A small quadcopter carries its battery strapped on a flat metal plate. Something must sit between the two, so that the pack neither slides nor rubs.

- The plate is flat round its centre. Strap slots start 11.4 mm to each side of the centre and must stay free.
- Three windows cut the plate there. Before their corners are rounded, one runs from 2 to 10.3 mm ahead of the centre and is up to 11 mm wide, another from 1.5 to 10.7 mm behind it and up to 9.4 mm wide. The third is a triangle, 7.2 mm wide at 12.6 mm ahead of the centre and narrowing to a point at 22 mm.
- Screw heads elsewhere on the plate stand 1.3 mm high. The pack must not rest on them.
- The pack and its load weigh 100 g and press with 30 N in a hard landing.
- It must stay on the plate when the pack is taken off.
- Every gram counts. 3,000 are needed a year.

Grip and a little cushioning call for rubber. EPDM sheet with an adhesive back is die-cut in one stroke and stays on the plate when the battery comes off.

The sheet is 2 mm thick, which lifts the pack 0.7 mm above the 1.3 mm screw heads. The outline is a rounded kite, 17.6 mm wide and 29 mm long, so its edge stays 2.6 mm inside the strap slots.

Two windows repeat the larger two of the plate. Rubber over a hole would carry nothing and have nothing to stick to. The pad's front edge does reach 1.6 mm over the triangular window, where about 10 mm² is idle. About 234 mm² bears on the plate, so 30 N gives 0.13 MPa, which squeezes the pad only slightly. Window corners are rounded to 0.8 mm.

The model, in CadQuery:

```python
"""Battery pad. The origin is the plate's centre, on its upper face; ahead is -y."""

from math import atan2, cos, sin, sqrt
import cadquery as cq

WINDOW_R = 0.8
PAD_T = 2
PAD_OUTLINE = [(4.3, -13.2, 1), (6.8, -1, 2), (0, 10.8, 4)]
PAD_WINDOWS = [[(-3, -10.3), (3, -10.3), (5.5, -2), (-5.5, -2)], [(-4.7, 1.5), (4.7, 1.5), (1, 10.7), (-1, 10.7)]]


def belt(half):
    """A wire that is symmetric about Y, drawn like a belt round circles (x, y, r), anticlockwise; a negative r is a hollow."""
    circles = half + [(-x, y, r) for k, (x, y, r) in reversed(list(enumerate(half))) if x or 0 < k < len(half) - 1]
    runs = []
    for (x0, y0, r0), (x1, y1, r1) in zip(circles, circles[1:] + circles[:1]):
        way = atan2(y1 - y0, x1 - x0) - atan2(r1 - r0, sqrt((x1 - x0) ** 2 + (y1 - y0) ** 2 - (r1 - r0) ** 2))
        out_x, out_y = sin(way), -cos(way)
        runs.append(((x0 + out_x * r0, y0 + out_y * r0), (x1 + out_x * r1, y1 + out_y * r1)))
    outline = cq.Workplane("XY").moveTo(*runs[0][0])
    for (_, b), (c, _) in zip(runs, runs[1:] + runs[:1]):
        outline = outline.lineTo(*b).tangentArcPoint(c, relative=False)
    return outline.close()


pad = belt(PAD_OUTLINE).extrude(PAD_T)
for window in PAD_WINDOWS:
    pad = pad.cut(cq.Workplane("XY").polyline(window).close().extrude(PAD_T).edges("|Z").fillet(WINDOW_R))

result = pad
```
